- The right ear of a toy robot's head, a round cover with a toy antenna that leans back.
- Origin: the head's centre, on the seam between front and back shells. The robot's right is −x, y points back, z up.
- The shells form a round opening, centred at z = 2.7. It narrows inward by 1° a side, from 27.56 mm in the plane x = −27.5. The shells curve away from that plane: the opening's edge lies between about x = −26 and −23.
- Inside, at x = −18, the shells leave a 1.5 mm gap at the seam. A 3 mm pin on the front shell crosses it at z = 10.2, and a 2 mm screw at z = −7.5.
- The ear goes on the front shell first, from behind, and must stay there by itself until the back shell closes.
- Load: 11 N across the antenna, 32 mm from the ear's centre, turning the ear about x.
- 100,000 a year.

The antenna is a lever: 11 N × 32 mm = 352 N mm tries to turn the ear in its round seat, which cannot resist that. A flat tongue inside the ear does. It reaches into the seam's gap, with one hole for the pin and one for the screw. They are 17.7 mm apart. The twist acts along them, not across: it presses the tongue with 20 N against one shell at the pin, and with 20 N against the other at the screw.

The pin's hole is 2.95 mm, a light press on 3 mm, which holds the ear until the shells are screwed together.

The cup is 27.4 mm across with a 1.5 mm wall. Its skirt ends at x = −21.8, about 1 to 4 mm inside the opening's edge, and tapers with the opening. The outer face is at x = −35, with a bevelled edge.

The antenna is 5 mm thick and tapers from 6.7 mm wide at the cup to 5.6 mm. It is cored from the inner side only, and sees about 6 MPa near the cup. The ear is moulded in ABS, parted through the antenna's middle, and a slide cores both holes.

The part in CadQuery (millimetres):

```python
"""Right ear."""

import math
import cadquery as cq

WALL, DRAFT, FINE_DRAFT = 1.5, 1.0, 0.6
SCREW_HOLE = 2.2
CHEEK_SCREWS = [(18, -7.5), (-18, -7.5)]
EAR_Z, EAR_D, EAR_X, EAR_CAP, EAR_BEVEL, EAR_SEAM = 2.7, 27.4, 35, 19.6, 2.6, 27.5
BLADE_L, BLADE_W, BLADE_T, BLADE_LEAN = 34, (7, 5.6), 5, 44
EAR_FOOT = 21.8
EAR_TONGUE = (1.5, 25.4)
TONGUE_END = 14.5
EAR_PINS, EAR_PIN, EAR_PRESS = [(x, 10.2) for x, _ in CHEEK_SCREWS], (3, 4), 0.05


def slope(degrees):
    return math.tan(math.radians(degrees))


def polar(radius, degrees):
    return radius * math.cos(math.radians(degrees)), radius * math.sin(math.radians(degrees))


def ear_cup(inset):
    """The ear's outside, or the room under it, which runs on past the tongue."""
    r, face, foot = EAR_D / 2 - inset, EAR_X - inset, TONGUE_END - 1 if inset else EAR_FOOT
    lean = (EAR_SEAM - foot) * slope(DRAFT)
    profile = [(foot, 0), (foot, r + (lean if inset else -lean)), (EAR_SEAM, r), (face - EAR_BEVEL, r - 0.1), (face, EAR_CAP / 2 - inset / 2), (face, 0)]
    cup = cq.Workplane("XY", origin=(0, 0, EAR_Z)).polyline(profile).close().revolve(360, (0, 0, 0), (1, 0, 0))
    if not inset:
        cup = cup.edges("%CIRCLE").edges(">>X[-2]").fillet(2)
    return cup


def ear_hole(at, d):
    """Through the left ear's tongue."""
    return cq.Workplane("XZ").pushPoints([at]).circle(d / 2).extrude(EAR_TONGUE[0], both=True)


def blade(start, inset):
    """The blade's outline, on the plane of the ear's seam."""
    plane = cq.Plane(origin=(EAR_SEAM, 0, EAR_Z), xDir=(0, *polar(1, 90 - BLADE_LEAN)), normal=(1, 0, 0))
    points = [(start, inset - BLADE_W[0] / 2), (BLADE_L - inset, inset - BLADE_W[1] / 2), (BLADE_L - inset, BLADE_W[1] / 2 - inset), (start, BLADE_W[0] / 2 - inset)]
    outline = cq.Sketch().polygon(points + points[:1]).vertices().fillet(2 - inset).reset()
    return cq.Workplane(plane).placeSketch(outline)


def make_left_ear():
    # a tongue across the whole cup, which the head's halves clamp at a screw and at a pin
    width, height, length = EAR_TONGUE[0] - 0.07, EAR_TONGUE[1], EAR_X - TONGUE_END
    grow = 2 * length * slope(FINE_DRAFT)
    tongue = (
        cq.Workplane("YZ", origin=(TONGUE_END, 0, EAR_Z))
        .rect(width, height)
        .workplane(offset=length)
        .rect(width + grow, height + grow)
        .loft(ruled=True)
        .intersect(ear_cup(WALL / 3))
    )
    return (
        blade(8, 0).extrude(BLADE_T / 2, both=True, taper=DRAFT)
        .cut(blade(EAR_D / 2 + 1.5, WALL).extrude(-BLADE_T, taper=-DRAFT))
        .union(ear_cup(0))
        .cut(ear_cup(WALL))
        .union(tongue)
        .cut(ear_hole(CHEEK_SCREWS[0], SCREW_HOLE))
        .cut(ear_hole(EAR_PINS[0], EAR_PIN[0] - EAR_PRESS))  # tight on the pin
    )


result = make_left_ear().mirror("YZ")
```
